- **Job:** hold 25 wafers on edge in one row for storage, carrying by hand and rinsing.
- **Wafers:** 50.8 mm across, 0.28 mm thick in silicon and up to 0.43 mm in sapphire, one 15.9 mm flat; up to 100 g in all. Measured from mid-length, their planes lie every 4.76 mm out to ±57.12 mm. Neighbours must not touch.
- **Bench:** wafer edges stay at least 3 mm above it and 1.5 mm below the top edge.
- **Second carrier, identical:** it is placed upside down on top so that the batch can slide across. Slots must agree within 0.5 mm at equal temperature. The two must also fit together when one is 40 K warmer.
- **Room:** a rinse tank 175 × 65 mm and 70 mm high; no liquid may stay in pockets.
- **Mass:** at most 100 g.
- **Surroundings:** 5 to 60 °C, deionised water, isopropanol, mild detergent.
- **Quantity:** 20,000 a year, at low cost.

Low cost at 20,000 a year, with no joints to trap liquid, points to one injection moulding. Unfilled polypropylene suits the liquids and 60 °C.

The trough is open above and below, with 2.4 mm walls leaning inward towards the feet, so core and cavity part without slides. Wafers rest on two rounded seats where the lower walls meet the foot rails. These hold them 5.8 mm above the bench and 2.4 mm below the rim.

Twenty-six V ribs a side separate them. Their 8° flanks limit leaning yet leave a crest about 1 mm wide, and ridged tops steer wafers in.

Two 2.5 mm pins on one rim and two 3.0 mm wide sockets on the other locate an upturned twin with 0.25 mm play. Across the 134.5 mm span, 40 K adds 0.8 mm, so one socket is lengthened to 5 mm. Flutes outside drain both sockets.

The sides flex when pinched at mid-length, so the carrier is held by its fin-stiffened ends.

The model, in CadQuery:

```python
"""Carrier."""

import cadquery as cq
from math import radians, tan

length, width, height = 156, 59, 59
wall = 2.4  # under the rim; the sides stay off the wafers up to a pinch of about 18 N
rim_chamfer = 0.5  # inside, over the slots
root_r = 0.6  # where ribs, fins and posts meet the wall
side_draft, end_draft = 1, 0.5  # the end walls take side_draft inside, so they thicken downward
corner_r, inner_corner_r = 1.2, 0.5
knee_z, knee_r = 18.5, 5  # where the side wall turns inward
seat_angle = 36  # of the lower wall, from the level
foot_span, foot_root_r, sole_r = 41, 0.7, 0.5
relief_w, relief_h, relief_angle = 17, 2.5, 45  # in the rim, between the fins
drain_w, drain_h, drain_angle = 30, 5, 80  # between the feet
gap_r = 2
slots, pitch = 25, 4.76
floor_w = 1.5  # of a slot, from the knee down; the ribs' draft widens it to 1.7 at the wafer's centre, 2 at the top
flank_angle = 8  # so little flare that leaning wafers stay apart
rib_edge_r, rib_knee_r = 0.4, 5  # the edges of a rib, and the blend of its flanks at the knee
rib_draft = 0.38  # with the wall's lean, the flanks have over 0.5 degrees
rib_drop, rib_lead = 0.8, 10  # a rib starts under the rim, and its top slopes inward at this angle
ridge_angle = 60  # the top is a ridge, whose sides are this steep and steer a wafer into a slot
crest_setback, crest_draft = 0.3, 3  # a rib's crest starts just behind the foot's inner face and leans outward
sink = wall / 2  # how far ribs and fins reach into the wall
fin_span, fin_reach, fin_t, fin_r = 20, 10, 1.5, 0.5
pin_span, post_y = 134.5, width / 2 - wall
pin_post_d, socket_post_w, post_draft = 3.6, 4.8, 0.5
pin_d, pin_h, pin_tip_r, pin_root_r = 2.5, 3.6, 0.7, 0.4
notch_d = 3  # half round, from each socket out through the rim
socket_w, socket_depth, socket_chamfer = 3, 5, 0.4  # closed all round under the notch
socket_stretch = 2  # one is a hole, the other so much longer along the row, for shrinkage and heat
sockets = [(-pin_span / 2, socket_stretch), (pin_span / 2, 0)]
flute_w, flute_r = 2.4, 1  # outside, under each socket: drains it and cores out its post


def side_points(inset):
    """Rim, knee, seat and sole of one side, as (y, z), at a depth under its outer face."""
    lean = tan(radians(side_draft))
    knee_y = width / 2 - (height - knee_z) * lean
    seat_z = knee_z - (knee_y - foot_span / 2) * tan(radians(seat_angle))
    rise = inset * tan(radians(45 - seat_angle / 2))
    return [(width / 2 - inset, height),
            (knee_y - inset, knee_z + rise),
            (foot_span / 2 - inset, seat_z + rise),
            (foot_span / 2 - inset - (seat_z + rise) * lean, 0)]


def hull(inset, edge_r, lean):
    """The stepped block that the shell's outer or inner face encloses, its ends leaning in."""
    points = side_points(inset)
    _, knee, seat, _ = points
    block = (
        cq.Workplane("YZ", origin=(-length, 0, 0))
        .polyline([(-y, z) for y, z in points] + points[::-1])
        .close()
        .extrude(2 * length)
    )
    for (_, z), r in ((knee, knee_r - inset), (seat, foot_root_r + inset)):
        bend = cq.selectors.BoxSelector((-1, -width, z - 0.1), (1, width, z + 0.1))
        block = block.edges(bend).fillet(r)
    top = length / 2 - inset
    bottom = top - height * tan(radians(lean))
    ends = (
        cq.Workplane("XZ", origin=(0, width, 0))
        .polyline([(-bottom, 0), (bottom, 0), (top, height), (-top, height)])
        .close()
        .extrude(2 * width)
    )
    return block.intersect(ends).faces("<X or >X").edges("not(<Z or >Z)").fillet(edge_r)


def gap(w, h, angle):
    """A bar along the carrier that cuts the same gap in both end walls."""
    top_w = w - 2 * h / tan(radians(angle))
    return (
        cq.Workplane("YZ", origin=(-length, 0, 0))
        .polyline([(-w / 2, 0), (w / 2, 0), (top_w / 2, h), (-top_w / 2, h)])
        .close()
        .extrude(2 * length)
        .faces(">Z")
        .edges("|X")
        .fillet(gap_r)
    )


def relief():
    """The bar that lowers the rim between the fins."""
    bar = gap(relief_w, relief_h, relief_angle)
    return bar.rotate((0, 0, 0), (1, 0, 0), 180).translate((0, 0, height))


def outer_form():
    """The outside of the carrier, solid."""
    form = (
        hull(0, corner_r, end_draft)
        .faces("<Z")
        .edges()
        .fillet(sole_r)
        .cut(relief())
        .cut(gap(drain_w, drain_h, drain_angle))
    )
    spread = height * tan(radians(post_draft))
    for x, stretch in sockets:
        w = flute_w + stretch
        top = cq.Sketch().rect(w, 2 * wall).vertices().fillet(flute_r)
        bottom = (
            cq.Sketch()
            .rect(w + 2 * spread, 2 * wall + 2 * spread)
            .vertices()
            .fillet(flute_r + spread)
        )
        flute = (
            cq.Workplane()
            .placeSketch(top, bottom.moved(cq.Location(cq.Vector(0, 0, -height))))
            .loft()
            .translate((x, width / 2, height - socket_depth))
        )
        form = form.cut(flute)
    return form


def rib():
    """One V-shaped divider: down the side wall, then inward along the lower wall to the seat."""
    rim, _, seat, _ = side_points(wall)
    _, knee, _, _ = side_points(0)
    upright = (-side_draft, height, rib_draft)
    sloping = (seat_angle - 90, -knee_z, 0)
    back_w = pitch - floor_w + 2 * wall * tan(radians(flank_angle))
    depth = knee[0] - seat[0]
    front_w = back_w - 2 * depth * tan(radians(flank_angle))
    section = [(-back_w / 2, 0), (-front_w / 2, -depth), (front_w / 2, -depth), (back_w / 2, 0)]

    divider = cq.Workplane()
    for tilt, run, taper in (upright, sloping):
        divider = divider.union(
            cq.Workplane(origin=(0, knee[0], knee[1]))
            .transformed(rotate=(tilt, 0, 0))
            .polyline(section)
            .close()
            .extrude(run, taper=taper)
        )
    before_crest = (
        cq.Workplane(origin=(0, seat[0] + crest_setback, seat[1]))
        .transformed(rotate=(90 - crest_draft, 0, 0))
        .rect(2 * pitch, 4 * height)
        .extrude(height)
    )
    divider = divider.cut(before_crest).intersect(hull(wall - sink, corner_r, end_draft))
    valleys = cq.selectors.BoxSelector(
        (-pitch, foot_span / 2, knee_z),
        (pitch, foot_span / 2 + rib_knee_r, knee_z + rib_knee_r),
    )
    divider = divider.edges(valleys).fillet(rib_knee_r)

    roof_h = 2 * height
    roof_w = 2 * roof_h / tan(radians(ridge_angle))
    roof = (
        cq.Workplane("XZ", origin=(0, rim[0], rim[1] - rib_drop))
        .transformed(rotate=(rib_lead, 0, 0))
        .workplane(offset=-height)
        .polyline([(0, 0), (-roof_w / 2, -roof_h), (roof_w / 2, -roof_h)])
        .close()
        .extrude(2 * height)
    )
    divider = divider.intersect(roof)
    back = divider.faces().filter(lambda f: f.normalAt().y > 0).edges().vals()
    edges = [e for e in divider.edges().vals() if not any(e.isSame(b) for b in back)]
    return divider.newObject(edges).fillet(rib_edge_r)


def fin():
    """One stiffener of an end wall, hanging from the level of the rim."""
    spread = 2 * height * tan(radians(end_draft))
    return (
        cq.Workplane(origin=(0, 0, -height))
        .rect(fin_reach - sink + spread, fin_t + spread)
        .extrude(height, taper=end_draft)
        .edges("not(<Z or >Z)")
        .fillet(fin_r)
    )


def shaft(d, stretch, depth, draft):
    """A round bar, or a slot if it has a stretch, that hangs from the origin and widens downward, or narrows if the draft is negative."""
    bar = cq.Workplane()
    for offset, w in ((0, d), (-depth, d + 2 * depth * tan(radians(draft)))):
        bar = bar.workplane(offset=offset)
        bar = bar.slot2D(w + stretch, w) if stretch else bar.circle(w / 2)
    return bar.loft()


def stiffeners():
    """Two posts on each side wall and two fins on each end wall, flush outside."""
    uprights = cq.Workplane()
    for x, stretch in sockets:
        socket_post = shaft(socket_post_w, stretch, height, post_draft)
        pin_post = shaft(pin_post_d, 0, height, post_draft)
        uprights = uprights.union(socket_post.translate((x, post_y, height)))
        uprights = uprights.union(pin_post.translate((x, -post_y, height)))
    blade = fin()
    fin_x = (length - fin_reach - sink) / 2
    for x in (-fin_x, fin_x):
        for y in (-fin_span / 2, fin_span / 2):
            uprights = uprights.union(blade.translate((x, y, height)))
    return uprights.intersect(outer_form())


def pin():
    """One transfer pin, with a rounded tip that finds its socket."""
    return (
        cq.Workplane()
        .circle(pin_d / 2)
        .extrude(pin_h, taper=side_draft)
        .faces(">Z")
        .edges()
        .fillet(pin_tip_r)
    )


def socket(stretch):
    """The room for a pin, hanging from the rim, with its chamfered mouth and its notch."""
    mouth = shaft(socket_w + 2 * socket_chamfer, stretch, 2 * socket_chamfer, -45)
    notch = cq.Workplane("XZ").circle(notch_d / 2).extrude(-2 * wall)
    return shaft(socket_w, stretch, socket_depth, -side_draft).union(mouth).union(notch)


def roots(body, before):
    """The edges where the parts added to a body meet the inside of its walls."""
    walls = cq.Compound.makeCompound(cavity.faces("not(<Z or >Z)").vals())
    old_edges = cq.Compound.makeCompound(before.edges().vals())

    def is_root(edge):
        middle = cq.Vertex.makeVertex(*edge.positionAt(0.5).toTuple())
        return middle.distance(walls) < 0.001 < middle.distance(old_edges)

    return body.edges().filter(is_root)


# Shell, open at the top and between the feet; wafers rest on the rounded tops of the feet
cavity = hull(wall, inner_corner_r, side_draft)
shell = outer_form().cut(cavity)
carrier = roots(shell.union(stiffeners()), shell).fillet(root_r)

# Pins on the near rim and sockets opposite, which hold an upturned carrier along and across
for x, _ in sockets:
    carrier = carrier.union(pin().translate((x, -post_y, height)))
carrier = (
    carrier.edges("%CIRCLE")
    .filter(lambda e: abs(e.radius() - pin_d / 2) < 0.01 and abs(e.Center().z - height) < 0.01)
    .fillet(pin_root_r)
)
for x, stretch in sockets:
    carrier = carrier.cut(socket(stretch).translate((x, post_y, height)))

# A row of ribs on each side, under a chamfered rim
row_l, row_w = (slots + 1) * pitch, width - 2 * (wall - rim_chamfer)
carrier = carrier.cut(
    cq.Workplane(origin=(0, 0, height))
    .rect(row_l, row_w)
    .workplane(offset=-wall)
    .rect(row_l - 2 * wall, row_w - 2 * wall)
    .loft()
)
divider = rib()
pair = divider.union(divider.rotate((0, 0, 0), (0, 0, 1), 180)).val()
ribs = cq.Workplane().rarray(pitch, 1, slots + 1, 1).eachpoint(lambda loc: pair.moved(loc))
carrier = roots(carrier.union(ribs), carrier).fillet(root_r)

result = carrier
```
